A rubber track is driven by lugs along its middle. On each face of the toothed drive star, a disc must keep the lugs' tips from wandering sideways.

Sizes are from the sprocket's axis:

- Star: 45 mm thick, 15 tooth gaps with floors at radius 88. Seen from the robot's right, one gap's centre is 7° anticlockwise from a screw.
- Lug tips: 41 mm wide, reaching in to radius 92. Lug feet: 62 mm wide, reaching in to radius 99; the disc must not rub them.
- Hub: 49.9 mm spigot, six M8 screws on a 76 mm circle.
- Side push from a lug: 310 N. Torque through the screw circle: 120 N m.
- Mud packs into the gaps and must get out.
- 400 a year; grit and water.

The disc has to reach past radius 92 to guide the tips, yet stay inside 99 to miss the feet. I set its edge at 98, which gives 6 mm of guidance and 1 mm of clearance.

It is laser cut from 5 mm 6061-T6 and hard anodised against grit. With 310 N at the rim and only two ribs between windows carrying it, bending at radius 64 is about 70 MPa. Torque puts 120 / 0.038 / 6 = 526 N on each 9 mm screw hole, which is little for 5 mm plate.

Fifteen windows line up with the tooth gaps. They run from radius 64 to 92, so each opens the last 4 mm above a gap's floor, and a lug can press packed mud out sideways. A 6 mm rim remains outside them. The 50.2 mm bore centres the disc on the hub.

The part in CadQuery (millimetres):

```python
"""Sprocket disc."""

from math import acos, atan2, degrees, hypot
import cadquery as cq

CLEAR = {3: 3.4, 4: 4.5, 5: 5.5, 6: 6.6, 8: 9, 10: 11}  # ISO 273 medium
GUIDE_H = 11
SPROCKET, SPROCKET_R, SPROCKET_TEETH, SPROCKET_PCD = (-390, 174), 110, 15, 76
WHEEL_R = 50
ROLLER = (85, 345)
FRAME_T = 5

# outward angle at which the belt meets the sprocket, coming from the roller
DX, DY = SPROCKET[0] - ROLLER[0], SPROCKET[1] - ROLLER[1]
SPROCKET_CLOCK = degrees(atan2(DY, DX) - acos((WHEEL_R - SPROCKET_R) / hypot(DX, DY)))

disc = (
    cq.Workplane("XY", origin=(0, 0, -FRAME_T / 2))
    .circle(SPROCKET_R - GUIDE_H - 1)  # 1 mm clear of the lugs' feet: the disc touches only the sides of their tips
    .circle(25.1)
    .polarArray(SPROCKET_PCD / 2, 0, 360, 6)
    .circle(CLEAR[8] / 2)
    .extrude(FRAME_T)
)

# a mud window at each tooth gap
window = (
    cq.Workplane("XY", origin=(0, 0, -FRAME_T / 2))
    .polyline([(64, 5), (92, 10), (92, -10), (64, -5)])
    .close()
    .extrude(FRAME_T)
    .edges("|Z")
    .fillet(3)
    .val()
)
windows = (
    cq.Workplane("XY")
    .polarArray(0, SPROCKET_CLOCK, 360, SPROCKET_TEETH)
    .eachpoint(lambda loc: window.moved(loc))
)

result = disc.cut(windows)
```
